This part closes the front of a vane pump's chamber and carries the shaft's front end. Sizes in mm from the shaft axis and the chamber's front face; x right, z up.

- Chamber: 100 bore centred at x 8, sealed by an O-ring 118 × 2 in the body's groove.
- Body: four M6 threads 69 from the bore's centre, at 35, 135, 225 and 315°; two 6 mm dowels at z ±69.
- The fitter must be able to shift the part by 0.2 to set the rotor's gap before dowelling.
- Steel rotor, 84 across, runs against it; shaft 25, needle cup 32 × 20, seal 40 × 7 in front.
- Oil from the bearing must reach the chamber in a small metered flow, ahead of the compression and above the oil level, about z −30. The rotor turns clockwise seen from the front, from the inlet at the upper left.
- Ballast air arrives at x 55, z 29.5 and must enter the bore at −75° round its centre.
- A cowl of 85.6 inside radius takes two M5 screws, 9 forward, at −15° and −108°.
- 1 bar difference; 3,000 a year.

The rotor runs against the back face, so the cover is grey iron, sand cast and then ground flat there.

The plate is 12 mm thick. Its hub rises to 32 mm and holds the needle cup with the seal in front, both bored from the same side. The screw holes are 6.6 mm for M6, which allows 0.3 mm of shift each way; the dowel holes are reamed once the gap is right.

Two shallow channels in the back face replace drilled passages. The ballast channel, 4 mm wide and 3 deep, follows a 55.5 mm radius, between the bore's edge and the O-ring. The oil slot is only 0.4 mm deep and ends 47 mm from the axis, just past the rotor's edge, so it meters the flow.

Three lugs reach out to 85.4 mm, just inside the cowl. Two are tapped M5, and the third only steadies it.

The part in FreeCAD (millimetres):

```python
"""Front cover, drawn on its back: the back face is at z = 0 on the shaft axis, x is right, y is up (the brief's z) and z points forward."""

import math
import FreeCAD as App
import Part
from FreeCAD import Vector

SAND_DRAFT = 1
STOCK = 2.5
PITCH = {3: 0.5, 5: 0.8, 6: 1, 8: 1.25, 10: 1.5}
ECCENTRIC = 8
BEARING_D = 32
LIP_SEAL_D = 40
LIP_SEAL_W = 7
BEARING_SEAT, LEAD_IN, LEAD_ANGLE = BEARING_D - 0.02, 1, 30  # the middle of N6
COVER_SCREWS = [
    Vector(ECCENTRIC + 69 * math.cos(math.radians(a)), 69 * math.sin(math.radians(a)), 0) for a in (35, 135, 225, 315)
]
DOWELS = [Vector(0, 69, 0), Vector(0, -69, 0)]
DOWEL_D = 6
EAR_R = 9
WAY_W = 4
WAY_DEEP = 3
BALLAST = (55, 180)
GALLERY_R = 55.5
BALLAST_ANGLE = -75
GALLERY = (BALLAST[0], math.sqrt(GALLERY_R**2 - (BALLAST[0] - ECCENTRIC) ** 2))
COVER_R, COVER_T, COVER_SEAT, HUB_D, HUB_H = 65, 12, 10.5, 56, 32
LUG_ANGLES, LUG_R, LUG_W, LUG_H, LUG_SCREW = (-15, -108, 110), 85.4, 14, 16, 9
OIL_SLOT_ANGLE, OIL_SLOT_R, OIL_SLOT_DEEP = 30, 45, 0.4  # ahead of the compression and above the oil level
ORIGIN, Z = Vector(0, 0, 0), Vector(0, 0, 1)


def polar(r, angle):
    return Vector(r * math.cos(math.radians(angle)), r * math.sin(math.radians(angle)), 0)


def slope(angle):
    return math.tan(math.radians(angle))


def arc(a, b, c):
    return Part.Arc(a, b, c).toShape()


def line(a, b):
    return Part.LineSegment(a, b).toShape()


def holes(places, d, top, depth):
    """Holes that go down from the height top."""
    return [Part.makeCylinder(d / 2, depth, p + Vector(0, 0, top - depth)) for p in places]


def tapped(place, direction, d, depth):
    """Blind thread, with the tap drill's hole two pitches deeper."""
    return [
        Part.makeCylinder(d / 2, depth, place, direction),
        Part.makeCylinder(round(d - PITCH[d], 1) / 2, depth + 2 * PITCH[d], place, direction),
    ]


def lead_in(top, d):
    """The chamfer at the mouth of a seat that goes down from the height top."""
    grow = LEAD_IN * slope(LEAD_ANGLE)
    return Part.makeCone(d / 2 - grow, d / 2 + grow, 2 * LEAD_IN, Vector(0, 0, top - 2 * LEAD_IN))


def drafted(section, height):
    """A section raised from z = 0, narrowing as it rises; the draft starts at the stock's face below."""
    wires = [section((z + STOCK) * slope(SAND_DRAFT), z) for z in (0, height)]
    return Part.makeLoft(wires, True, True)


def plate_section(inset, z):
    """The disc with its ears, drawn in by inset; the inner corners become arcs."""
    centre = Vector(ECCENTRIC, 0, z)
    ears = []
    for p in sorted(COVER_SCREWS + DOWELS, key=lambda p: math.atan2(p.y, p.x - ECCENTRIC)):
        ear = p + Vector(0, 0, z)
        out = ear - centre
        reach = out.Length
        angle = math.degrees(math.atan2(out.y, out.x))
        half = math.degrees(math.acos((COVER_R**2 + reach**2 - EAR_R**2) / (2 * COVER_R * reach)))
        corners = []
        for a in (angle - half, angle + half):
            corner = centre + polar(COVER_R, a)
            to_disc = polar(-1, a)
            to_ear = (ear - corner) * (1 / EAR_R)
            between = (to_disc + to_ear).normalize()
            corners.append([corner + v * inset for v in (to_disc, between, to_ear)])
        ears.append((corners[0], ear + polar(EAR_R - inset, angle), corners[1]))

    edges = []
    for (first, tip, last), (following, _, _) in zip(ears, ears[1:] + ears[:1]):
        middle = ((last[0] - centre) + (following[0] - centre)).normalize()
        edges += [
            arc(first[0], first[1], first[2]),
            arc(first[2], tip, last[2]),
            arc(last[2], last[1], last[0]),
            arc(last[0], centre + middle * (COVER_R - inset), following[0]),
        ]
    return Part.Wire(edges)


def lug_section(inset, z):
    """A lug along x, with rounded outer corners; its inner end is inside the hub."""
    inner, outer = LUG_R + 2 - 66, LUG_R + 2 - inset
    w, r = LUG_W / 2 - inset, 3 - inset
    x, y = outer - r, w - r
    d = r * math.sqrt(0.5)
    return Part.Wire([
        line(Vector(inner, -w, z), Vector(x, -w, z)),
        arc(Vector(x, -w, z), Vector(x + d, -y - d, z), Vector(outer, -y, z)),
        line(Vector(outer, -y, z), Vector(outer, y, z)),
        arc(Vector(outer, y, z), Vector(x + d, y + d, z), Vector(x, w, z)),
        line(Vector(x, w, z), Vector(inner, w, z)),
        line(Vector(inner, w, z), Vector(inner, -w, z)),
    ])


def cover_casting():
    plate = drafted(plate_section, COVER_T)
    lug = drafted(lug_section, LUG_H)
    lugs = [lug.rotated(ORIGIN, Z, angle) for angle in LUG_ANGLES]
    hub = Part.makeCone(HUB_D / 2, HUB_D / 2 - 2, HUB_H - COVER_T + STOCK, Vector(0, 0, COVER_T))
    return plate.fuse(lugs + [hub]).removeSplitter()


def ballast_duct():
    """Ballast duct round the bore and into the chamber."""
    # drawn about the eccentric centre, with x along the ballast angle
    w = WAY_W / 2
    inner = GALLERY_R - 2 * 5.5
    sweep = math.degrees(math.atan2(GALLERY[1], GALLERY[0] - ECCENTRIC)) - BALLAST_ANGLE
    meet = Vector(math.sqrt((GALLERY_R - w) ** 2 - w**2), w, 0)
    d = w * math.sqrt(0.5)
    outline = Part.Wire([
        arc(polar(GALLERY_R + w, sweep), polar(GALLERY_R + w, sweep / 2), Vector(GALLERY_R + w, 0, 0)),
        arc(Vector(GALLERY_R + w, 0, 0), Vector(GALLERY_R + d, -d, 0), Vector(GALLERY_R, -w, 0)),
        line(Vector(GALLERY_R, -w, 0), Vector(inner, -w, 0)),
        arc(Vector(inner, -w, 0), Vector(inner - w, 0, 0), Vector(inner, w, 0)),
        line(Vector(inner, w, 0), meet),
        arc(meet, polar(GALLERY_R - w, sweep / 2), polar(GALLERY_R - w, sweep)),
        arc(
            polar(GALLERY_R - w, sweep),
            polar(GALLERY_R, sweep) + polar(w, sweep + 90),
            polar(GALLERY_R + w, sweep),
        ),
    ])
    duct = Part.Face(outline).extrude(Vector(0, 0, WAY_DEEP))
    duct.Placement = App.Placement(Vector(ECCENTRIC, 0, 0), App.Rotation(Z, BALLAST_ANGLE))
    return duct


def oil_slot():
    """Meters the oil from the bearing to the chamber, so that the shaft seals stay near the sump's pressure."""
    w = WAY_W / 2
    outline = Part.Wire([
        line(Vector(0, -w, 0), Vector(OIL_SLOT_R, -w, 0)),
        arc(Vector(OIL_SLOT_R, -w, 0), Vector(OIL_SLOT_R + w, 0, 0), Vector(OIL_SLOT_R, w, 0)),
        line(Vector(OIL_SLOT_R, w, 0), Vector(0, w, 0)),
        line(Vector(0, w, 0), Vector(0, -w, 0)),
    ])
    return Part.Face(outline).extrude(Vector(0, 0, OIL_SLOT_DEEP)).rotated(ORIGIN, Z, OIL_SLOT_ANGLE)


cover = cover_casting().common(Part.makeCylinder(LUG_R, HUB_H))

tools = holes([ORIGIN], BEARING_SEAT, HUB_H, HUB_H)
tools += holes([ORIGIN], LIP_SEAL_D, HUB_H, LIP_SEAL_W + 0.5)
tools.append(lead_in(HUB_H, LIP_SEAL_D))
tools.append(lead_in(HUB_H - LIP_SEAL_W - 0.5, BEARING_SEAT))
tools += holes(COVER_SCREWS, 6.6, COVER_T, COVER_T)
tools += holes(COVER_SCREWS, 12, COVER_T, COVER_T - COVER_SEAT)
tools += holes(DOWELS, DOWEL_D, COVER_T, COVER_T)
tools.append(ballast_duct())
tools.append(oil_slot())
for angle in LUG_ANGLES[:2]:
    tools += tapped(polar(LUG_R, angle) + Vector(0, 0, LUG_SCREW), polar(-1, angle), 5, 12)

for tool in tools:
    cover = cover.cut(tool)

result = cover.removeSplitter()
Part.show(result)
```
